Five small motors in a robot vacuum each drive their first gear through this piece, which sits on a 2 mm shaft with a flat, 1.8 mm across it. The driven gears have module 0.5, a 20° pressure angle, a profile shift of −0.35 and 50, 64 or 72 teeth, at centre distances of 15, 18.5 and 20.5 mm, and depending on the motor they lie 0 to 4 mm from the shaft's tip. The hardest duty is 36 mN m when the roller stalls, speeds reach 10,500 rpm, and one piece must serve all five motors, so 1,000,000 are needed a year.

All three centre distances leave 10 teeth, so one pinion fits every motor. Ten teeth are few: a shift of +0.35 thickens their roots and leaves 1.0 mm of metal between root and bore.

The length is 4 mm, because the driven gears lie anywhere in the last 4 mm of the shaft. At stall the tooth force is 36 N mm / 2.5 mm = 14 N, which is light for brass. Free-cutting brass also turns and hobs quickly at a million a year, and runs well against plastic gears.

The bore is broached to the shaft's D shape with 0.04 mm of play. The pinion slips on without pressing against the motor's bearings; the flat drives it and retaining compound holds it. Even if the compound carried the stall alone, it would see 36 N / 25 mm² = 1.4 MPa.

The part in CadQuery (millimetres):

```python
"""Pinion. Slips onto the shaft's flat, which drives it; retaining compound holds it there."""

import math
import cadquery as cq

WHEEL_STAGES = [(0.5, 10, 50, 0.35), (0.6, 14, 46, 0.25), (0.8, 10, 35, 0.35)]
PINION_L, SHAFT_D, SHAFT_FLAT, BOND_GAP = 4, 2, 1.8, 0.04


def gear(stage):
    """Involute teeth of 20 degrees with round roots, the first on +x."""
    module, teeth, _, shift = stage
    pitch, alpha = module * teeth / 2, math.radians(20)
    base, root, tip = pitch * math.cos(alpha), pitch + module * (shift - 1.25), pitch + module * (shift + 1)
    thick = module * (math.pi / 2 + 2 * shift * math.tan(alpha))
    low = root + module / 4
    start = max(base, low)
    middle = (start + tip) / 2

    def inv(a):
        return math.tan(a) - a

    def half(r):
        return thick / (2 * pitch) + inv(alpha) - inv(math.acos(min(base / r, 1)))

    def at(r, k, off=0):
        t = 2 * math.pi * k / teeth + off
        return r * math.cos(t), r * math.sin(t)

    def on(r, k, side):
        return at(r, k, side * half(r))

    outline = cq.Workplane("XY").moveTo(*on(low, 0, -1))
    for k in range(teeth):
        outline = (
            outline.lineTo(*on(start, k, -1))
            .threePointArc(on(middle, k, -1), on(tip, k, -1))
            .lineTo(*on(tip, k, 1))
            .threePointArc(on(middle, k, 1), on(start, k, 1))
            .lineTo(*on(low, k, 1))
            .threePointArc(at(root, k + 0.5), on(low, k + 1, -1))
        )
    return outline.close()


def shaft_section(play=0):
    """The motors' shafts end in a flat, on +x."""
    r = (SHAFT_D + play) / 2
    x = SHAFT_FLAT - SHAFT_D / 2 + play / 2
    y = math.sqrt(r**2 - x**2)
    return cq.Workplane("XY").moveTo(x, -y).lineTo(x, y).threePointArc((-r, 0), (x, -y)).close()


result = gear(WHEEL_STAGES[0]).extrude(PINION_L).cut(shaft_section(BOND_GAP).extrude(PINION_L))
```
